- Closes the open side of a transformer box on a foam cutting machine. It comes off for wiring and service.
- The opening is 550 mm wide between two upright flanges, each 25 mm wide, and 590 mm high between the box's floor and top. The outer corners of the flanges are rounded to 6 mm.
- Measured from the centre of the opening, the flanges hold four M5 weld nuts at ±283 mm across and ±255 mm up.
- It must keep fingers off live terminals. Cooling air has its own slots elsewhere.
- No load but handling; dry hall with foam crumbs.
- One per machine, 60 a year.

A flat plate is enough, because the flanges already stiffen the opening and four screws hold the plate against them. It is laser-cut from 2 mm S235 and coated. It needs no folds.

The width is 588 mm. That overlaps each flange by 19 mm and ends 6 mm inside the box's outer faces, where the flanges' rounded corners begin. The height is 584 mm, which leaves a 3 mm slit at the floor and at the top. Such a slit admits no finger.

The four holes are 5.5 mm for M5 and match the nuts at ±283 and ±255 mm. They lie 11 mm from the side edges. The corners are rounded to 4 mm, because the cover is handled whenever it is off.

CAD program (CadQuery, mm):

```python
"""End box cover."""

import cadquery as cq

SIDES = (-1, 1)
CLEAR = {4: 4.5, 5: 5.5, 6: 6.6, 8: 9, 10: 11, 12: 13}  # clearance holes; a hole at a thread's own size is tapped
END_BOX = (260, 600, 590)
BOX_T = 3
LID_T = 2
COVER_SCREWS = (END_BOX[1] - 34, END_BOX[2] - 80)


def grid(a, b):
    return [(i * a / 2, j * b / 2) for i in SIDES for j in SIDES]


cover = (
    cq.Workplane("YZ")
    .rect(END_BOX[1] - 4 * BOX_T, END_BOX[2] - 2 * BOX_T)
    .extrude(-LID_T)
    .edges("|X")
    .fillet(4)
)
screw_holes = (
    cq.Workplane("YZ")
    .pushPoints(grid(*COVER_SCREWS))
    .circle(CLEAR[5] / 2)
    .extrude(LID_T, both=True)
)
cover = cover.cut(screw_holes)

result = cover
```
